This is the fixed lower enclosure of a label applicator's left housing. It carries the connectors. Datum, mm: x outward from machine middle, y back from housing front, h over deck.

- Side plate: inner face x 175, 12 thick, ends y 578.5. M4 threads: rear edge h 40, 180; inner face y 30, h 80, 190.
- Inner wall x 47; 19 mm bars cross it at y 31 and 300, h 25.
- Removable hood: top, rear slope, and inner wall y 20–560 above h 50.
- Deck screws M4: x 75, y 105, 475.
- Front (x/h): M14 fittings 72 and 105 at 337, 303, 266; M4 69 and 109/204; lead slot x 169–175, h 262–338, with 20 mm grommet at 172/338.
- Rear (x/h): M14 80/80; M16 130/120, 130/160; inlet 27.5 x 47.5 at 85/175; M4 140/204.
- Power supply near the rear needs air.
- Damp wiping; 30 yearly.

Front, floor, rear and the inner wall's sill fold from one piece of 1.52 mm 304 sheet. Laser cutting places every connector hole in the flat, and no mould is needed for 30 a year. Stainless steel stands the damp cloth.

All folds have a 1.6 mm inside radius, so one brake set-up serves. The inner wall keeps only 20 mm rims at front and rear and a 50 mm sill, which leaves the hood's opening clear. The bars pass through 21 mm holes.

Two tabs reach over the side plate's rear edge. At the front a 150 mm high flange turns back along the plate's inner face and takes the other two screws. Relief slots at its ends keep the fold from tearing. Fourteen slots, 60 x 4 mm, in the floor and the low rear wall admit air near the power supply.

CAD program (CadQuery, mm):

```python
"""Left cover. Here x is the brief's y, y is its h, and z is 47 minus its x: the inner wall's outer face lies on z = 0, the side plate at z = -128."""

import math
import cadquery as cq

AFT = (0, 1, 0)
UP = (0, 0, 1)


def toward(point, length, angle):
    """The point that lies a length away at an angle."""
    return point[0] + length * math.cos(math.radians(angle)), point[1] + length * math.sin(math.radians(angle))


CLEAR = {3: 3.4, 4: 4.5, 5: 5.5, 6: 6.6, 8: 9, 10: 11}
HOUSING_X, HOUSING_H = 47, 360
HOUSING_L, HOUSING_REAR = 580, 220  # sloping rear
PLATE_X, PLATE_T = 175, 12
SKIN, SKIN_R, SKIN_GAP = 1.52, 1.6, 0.2
TAB_W = 20
REAR_TABS = (40, 180)
SLIT_X, SLIT_H, SLIT_EYE_X, SLIT_EYE = 169, (262, 338), 172, 20  # left housing: way for the switch leads
VENT, VENT_PITCH, VENT_X = (60, 4), 10, 108
RETURN_H, RETURN_W, RETURN_RELIEF, RETURN_SCREWS = (60, 210), 38, 2, [(30, 80), (30, 190)]  # the front wall's flange on the side plate
HOOD_RIM = 20
HOOD_SILL = 50
FLOOR_SCREW = (75, 105)  # holds the cover on each deck
BAR_D = 19.05
BARS = [(31, 25), (300, 25)]
COVER_EARTH = (140, 204)  # x, h on the rear wall
ELBOWS = [(105, 337), (72, 337), (105, 303), (72, 303), (72, 266)]  # x, h
VACUUM_ELBOW = (105, 266)
BULKHEAD_D = 14
REGULATOR = (89, 148)
REGULATOR_SCREWS = 40
REGULATOR_SCREW_Z = 56
AIR_INLET, MAINS_INLET, START_SOCKET = (80, 80), (85, 175), (130, 120)  # x, h on the rear wall
INLET_CUT = (27.5, 47.5)
LINK_SOCKET = (130, 160)  # stop circuit from head to head

LAP, BUTT = SKIN + SKIN_R, SKIN_R - SKIN_GAP
MITRE = SKIN_R * math.tan(math.radians(22.5)) - SKIN_GAP / 2
DEPTH = PLATE_X - HOUSING_X - SKIN_GAP
REAR_FOLD_H = HOUSING_REAR - LAP * math.tan(math.radians(22.5))  # where the rear wall's fold ends
RETURN_Z = PLATE_X - HOUSING_X - LAP  # where the flange's fold begins


def rectangle(x0, x1, y0, y1):
    return [(x0, y0), (x1, y0), (x1, y1), (x0, y1)]


def spots(*places):
    """Places (x, h) on an end wall as (h, distance from the inner wall)."""
    return [(h, x - HOUSING_X) for x, h in places]


def fold(origin, out, along, length):
    """A right-angled fold that starts at the origin, runs outward and turns up."""
    centre = (0, LAP)
    return (
        cq.Workplane(cq.Plane(origin, out, along))
        .moveTo(0, 0)
        .threePointArc(toward(centre, LAP, -45), (LAP, LAP))
        .lineTo(SKIN_R, LAP)
        .threePointArc(toward(centre, SKIN_R, -45), (0, SKIN))
        .close()
        .extrude(length)
    )


def cover_base():
    """The sill and the two rims of the inner wall."""
    opening = (
        cq.Workplane("XY")
        .polyline(rectangle(HOOD_RIM, HOUSING_L - HOOD_RIM, HOOD_SILL, 2 * HOUSING_H))
        .close()
        .extrude(SKIN)
        .edges("|Z")
        .fillet(4)
    )
    return (
        cq.Workplane("XY")
        .polyline([
            (LAP, LAP),
            (HOUSING_L - LAP, LAP),
            (HOUSING_L - LAP, REAR_FOLD_H),
            (HOUSING_L - LAP + REAR_FOLD_H - HOUSING_H, HOUSING_H),
            (LAP, HOUSING_H),
        ])
        .close()
        .pushPoints(BARS)
        .circle(BAR_D / 2 + 1)
        .extrude(SKIN)
        .cut(opening)
    )


def floor_wall():
    x, y = FLOOR_SCREW
    return (
        cq.Workplane("XZ", origin=(0, SKIN, 0))
        .polyline(rectangle(LAP - BUTT, HOUSING_L - LAP + BUTT, LAP, DEPTH))
        .close()
        .pushPoints([(y, x - HOUSING_X), (HOUSING_L - y, x - HOUSING_X)])
        .circle((CLEAR[4] + 0.5) / 2)
        .pushPoints([(340 + k * VENT_PITCH, VENT_X - HOUSING_X) for k in range(10)])
        .slot2D(*VENT, 90)
        .extrude(SKIN)
    )


def rear_wall():
    origin = (HOUSING_L - SKIN, 0, 0)
    tabs = (
        cq.Workplane("YZ", origin=origin)
        .pushPoints(spots(*[(PLATE_X, h) for h in REAR_TABS]))
        .rect(TAB_W, 2 * PLATE_T)
        .extrude(SKIN)
        .edges("|X")
        .fillet(2)
    )
    tab_holes = (
        cq.Workplane("YZ", origin=origin)
        .pushPoints(spots(*[(PLATE_X + PLATE_T / 2, h) for h in REAR_TABS]))
        .circle(CLEAR[4] / 2)
        .extrude(SKIN)
    )
    mains_inlet = (
        cq.Workplane("YZ", origin=origin)
        .pushPoints(spots(MAINS_INLET))
        .rect(*INLET_CUT[::-1])
        .extrude(SKIN)
        .edges("|X")
        .fillet(1)
    )
    return (
        cq.Workplane("YZ", origin=origin)
        .polyline(rectangle(0, REAR_FOLD_H + MITRE, LAP, DEPTH))
        .close()
        .pushPoints(spots(AIR_INLET))
        .circle((BULKHEAD_D + 0.3) / 2)
        .pushPoints(spots(START_SOCKET, LINK_SOCKET))
        .circle(16.3 / 2)
        .pushPoints(spots(COVER_EARTH))
        .circle(CLEAR[4] / 2)
        .pushPoints(spots(*[(VENT_X, 20 + k * VENT_PITCH) for k in range(4)]))
        .slot2D(*VENT, 90)
        .extrude(SKIN)
        .union(tabs)
        .cut(tab_holes)
        .cut(mains_inlet)
    )


def front_wall():
    slit = (
        cq.Workplane("YZ")
        .pushPoints(spots((PLATE_X, sum(SLIT_H) / 2)))
        .rect(SLIT_H[1] - SLIT_H[0], 2 * (PLATE_X - SLIT_X))
        .extrude(SKIN)
        .edges("|X")
        .fillet(1)
    )
    slit_eye = (
        cq.Workplane("YZ")
        .pushPoints(spots((SLIT_EYE_X, SLIT_H[1])))
        .circle(SLIT_EYE / 2)
        .extrude(SKIN)
    )
    relief = (
        cq.Workplane("YZ")
        .pushPoints(spots((PLATE_X, sum(RETURN_H) / 2)))
        .rect(RETURN_H[1] - RETURN_H[0] + 2 * RETURN_RELIEF, 2 * LAP)
        .extrude(SKIN)
        .edges("|X")
        .fillet(1)
    )
    regulator_screws = [(REGULATOR[0] + k * REGULATOR_SCREWS / 2, REGULATOR[1] + REGULATOR_SCREW_Z) for k in (-1, 1)]
    return (
        cq.Workplane("YZ")
        .polyline(rectangle(0, HOUSING_H, LAP, DEPTH))
        .close()
        .pushPoints(spots(*ELBOWS, VACUUM_ELBOW))
        .circle((BULKHEAD_D + 0.3) / 2)
        .pushPoints(spots(*regulator_screws))
        .circle(CLEAR[4] / 2)
        .extrude(SKIN)
        .cut(slit)
        .cut(slit_eye)
        .cut(relief)
    )


def return_flange():
    return (
        cq.Workplane("XY", origin=(0, 0, RETURN_Z + SKIN_R))
        .polyline(rectangle(LAP, RETURN_W, *RETURN_H))
        .close()
        .pushPoints(RETURN_SCREWS)
        .circle(CLEAR[4] / 2)
        .extrude(SKIN)
    )


cover = (
    cover_base()
    .union(fold((HOUSING_L - LAP, REAR_FOLD_H, 0), (1, 0, 0), (0, -1, 0), REAR_FOLD_H - LAP))
    .union(rear_wall())
    .union(fold((HOUSING_L - LAP, LAP, 0), (0, -1, 0), (-1, 0, 0), HOUSING_L - 2 * LAP))
    .union(floor_wall())
    .union(fold((LAP, LAP, 0), (-1, 0, 0), AFT, HOUSING_H - 2 * LAP))
    .union(front_wall())
    .union(fold((0, RETURN_H[0], RETURN_Z), UP, AFT, RETURN_H[1] - RETURN_H[0]))
    .union(return_flange())
)

result = cover.mirror("XY")
```
